When a robot carriage overruns its track, two rubber buffers at the end of the bed must stop it. We need the piece on the carriage that meets each buffer: four a station, 1,200 a year.

The carriage is a 25 mm steel deck, and the piece goes on its end face. Measured from the deck's underside, the buffer's centre is 50 mm up. The buffer is 100 mm in diameter and must be met on its whole face, or it will buckle. Peak force is 12.5 kN per buffer. A guide rail runs 15 mm below the deck's underside and starts 66 mm to one side of the buffer's centre. On one side of the bed the drive's gear rack also passes under the piece, 12 mm below the deck's underside. Stay clear of both. The piece may take up 20 mm of the carriage's travel.

Most of the buffer's face lies above the deck, so the piece works as a short cantilever. About 10 kN acts above the deck's top edge, on a lever of 34 mm: 340 N m. At that height the plate is 144 mm wide and 15 mm thick, which gives 63 MPa. S235 is enough, and no ribs are needed.

The outline follows from the job. A 106 mm round covers the buffer with 3 mm to spare, and two ears at the foot carry the screws. The ears reach 5.5 mm below the deck, which leaves 9.5 mm above the rail and 6.5 mm above the rack.

The force tips the plate over the deck's top edge. Two M12 screws at mid-thickness of the deck, 112 mm apart, resist with 12.5 kN · 25/12.5 = 25 kN between them, well within their strength. The blank is laser-cut, drilled, tumbled and painted.

The part in build123d (millimetres):

```python
"""Striker, lying flat: y is the height above the deck's underside, x = 0 is below the buffer's centre, and z = 0 lies on the deck's end face."""

import math
from collections import namedtuple
from build123d import *

CLEAR = {3: 3.4, 4: 4.5, 5: 5.5, 6: 6.6, 8: 9, 10: 11, 12: 13.5, 16: 17.5}
DRILL_POINT = 140
LEAD_IN = 0.5  # chamfer of bores, spigots and shaft ends
STOCK = 3  # machining stock on castings
WAYS = {"+X": ((1, 0, 0), (0, 1, 0)), "-X": ((-1, 0, 0), (0, -1, 0)), "+Y": ((0, 1, 0), (-1, 0, 0)), "-Y": ((0, -1, 0), (1, 0, 0)),
    "+Z": ((0, 0, 1), (1, 0, 0)), "-Z": ((0, 0, -1), (1, 0, 0))}


def facing(way, x=0, y=0, z=0):
    """The plane through a point that looks along an axis; on upright planes the second coordinate is z."""
    return Plane((x, y, z), WAYS[way][1], WAYS[way][0])


def tangents(circles, inset=0):
    """The straight runs of an outline that wraps anticlockwise round circles (x, y, r); a negative r is a hollow."""
    runs = []
    for (x0, y0, r0), (x1, y1, r1) in zip(circles, circles[1:] + circles[:1]):
        a = math.atan2(y1 - y0, x1 - x0) - math.acos((r0 - r1) / math.hypot(x1 - x0, y1 - y0))
        runs.append(((x0 + (r0 - inset) * math.cos(a), y0 + (r0 - inset) * math.sin(a)), (x1 + (r1 - inset) * math.cos(a), y1 + (r1 - inset) * math.sin(a)), a))
    return runs


def outline(circles, inset=0):
    if len(circles) == 1:
        return Face(Wire.make_circle(circles[0][2] - inset, Plane((*circles[0][:2], 0))))
    runs, edges = tangents(circles, inset), []
    for (x, y, r), (_, start, a), (end, on, b) in zip(circles, runs[-1:] + runs, runs):
        middle = a + ((b - a) % math.tau if r > 0 else -((a - b) % math.tau)) / 2
        if r:
            edges.append(Edge.make_three_point_arc(start, (x + (r - inset) * math.cos(middle), y + (r - inset) * math.sin(middle)), end))
        edges.append(Edge.make_line(end, on))
    return Face(Wire(edges))


def prism(on, circles, low, high, inset=0):
    return Solid.extrude(on.offset(low) * outline(circles, inset), on.z_dir * (high - low))


def spun(on, points):
    """A profile (r, z), or (r, z, corner radius), revolved about the plane's normal."""
    face = Face(Wire.make_polygon([(p[0], 0, p[1]) for p in points]))
    for r, z, radius in (p for p in points if len(p) == 3):
        face = face.fillet_2d(radius, [face.vertices().sort_by_distance((r, 0, z))[0]])
    return on * Solid.revolve(face, 360, Axis.Z)


def rod(on, d, low, high, at=(0, 0)):
    return on * Solid.make_cylinder(d / 2, high - low, Plane((*at, low)))


def block(x0, x1, y0, y1, z0, z1):
    return Solid.make_box(x1 - x0, y1 - y0, z1 - z0, Plane((x0, y0, z0)))


def cut(*tools):
    add(list(tools), mode=Mode.SUBTRACT)


Seat = namedtuple("Seat", "name on d depth cored rise fit", defaults=(0, 0, False))
Flat = namedtuple("Flat", "name on circles rise island", defaults=(STOCK + 2, 0))  # island: a square in the middle that is left standing
Holes = namedtuple("Holes", "name on points d depth tap thread ream rise fine point", defaults=(0, 0, False, 0, False, DRILL_POINT))
SpotFaces = namedtuple("SpotFaces", "name on points d rise")


def drilled(name, on, points, size, depth, rise=0):
    return Holes(name, on, points, CLEAR[size], depth, rise=rise)


def swept(f):
    """What the cutters take away for a feature."""
    if isinstance(f, Flat):
        layer, half = prism(f.on, f.circles, 0, f.rise), f.island / 2
        return [layer.cut(f.on * block(-half, half, -half, half, 0, f.rise)) if half else layer]
    if isinstance(f, SpotFaces):
        return [rod(f.on, f.d, 0, f.rise, p) for p in f.points]
    r = f.d / 2
    if isinstance(f, Seat):
        mouth = [(r, -LEAD_IN), (r + LEAD_IN, 0), (0, 0)] if f.fit else [(r, f.rise), (0, f.rise)]
        return [spun(f.on, [(0, -f.depth), (r, -f.depth), *mouth])]
    point = r / math.tan(math.radians(f.point / 2))
    mouth = [(r, -f.thread), (f.tap / 2, -f.thread), (f.tap / 2, f.rise)] if f.tap else [(r, f.rise)]
    hole = spun(Plane.XY, [(0, -f.depth - point), (r, -f.depth), *mouth, (0, f.rise)])
    return [f.on.location * Pos(*p) * hole for p in f.points]


def machine(features):
    for feature in features:
        cut(*swept(feature))


Sheet = namedtuple("Sheet", "thickness circles holes windows bends", defaults=((), (), ()))  # holes (x, y, d); bends (x, angle, radius)


def blank(sheet):
    with BuildPart() as flat:
        with BuildSketch():
            add(outline(sheet.circles))
            for x, y, d in sheet.holes:
                with Locations((x, y)):
                    Circle(d / 2, mode=Mode.SUBTRACT)
            for window in sheet.windows:
                cut(outline(window))
        extrude(amount=sheet.thickness)
    return flat.part.solid()


def k_factor(sheet, radius):
    return 0.38 if radius <= sheet.thickness else 0.43


def allowance(thickness, angle, radius):
    return math.radians(angle) * (radius + k_factor(Sheet(thickness, ()), radius) * thickness)


def past_bend(sheet, x, angle, radius):
    """Where the flat beyond a bend goes."""
    half, axis_z = allowance(sheet.thickness, angle, radius) / 2, sheet.thickness + radius
    return Pos(x - half, 0, axis_z) * Rot(0, -angle, 0) * Pos(-x - half, 0, -axis_z)


def top_of(sheet):
    return facing("+Z", z=sheet.thickness)


BEAM, FOOT_T = (120, 200, 8), 20
BEAM_TOP = FOOT_T + BEAM[1]
STRIP = (130, 20)
RESIN_T = 4
LANE_DEPTH = 3
STRIP_Z = BEAM_TOP + RESIN_T + STRIP[1] / 2
GUIDE_Z = STRIP_Z + STRIP[1] / 2 - LANE_DEPTH
BLOCK_H = 42
BLOCK_SEAT = 1
DECK_Z = GUIDE_Z + BLOCK_H - BLOCK_SEAT
DECK_T = 25
STRIKER_T = 15
STRIKER_R = 53
STRIKER_SCREWS = [(-56, DECK_T / 2), (56, DECK_T / 2)]
BUFFER_Z = DECK_Z + STRIKER_R - 3
STRIKER = Sheet(STRIKER_T, [(-58, DECK_T / 2, 18), (58, DECK_T / 2, 18), (0, BUFFER_Z - DECK_Z, STRIKER_R)])
STRIKER_CUTS = [drilled("screws", top_of(STRIKER), STRIKER_SCREWS, 12, STRIKER_T + 1)]
sheet = STRIKER
features = STRIKER_CUTS

flat, place, start, legs = blank(sheet), Location(), -9000, []
for x, angle, radius in sheet.bends:
    half = allowance(sheet.thickness, angle, radius) / 2
    leg = flat & block(start, x - half, -9000, 9000, -1, 50)
    legs += [place * s for s in [*leg.solids(),
        *[Solid.revolve(end, angle, Axis((x - half, 0, sheet.thickness + radius), (0, -1, 0))) for end in leg.faces().group_by(Axis.X)[-1]]]]
    place, start = place * past_bend(sheet, x, angle, radius), x + half
with BuildPart() as piece:
    add(legs + [place * s for s in (flat & block(start, 9000, -9000, 9000, -1, 50)).solids()])
    machine(features)

result = piece.part
```
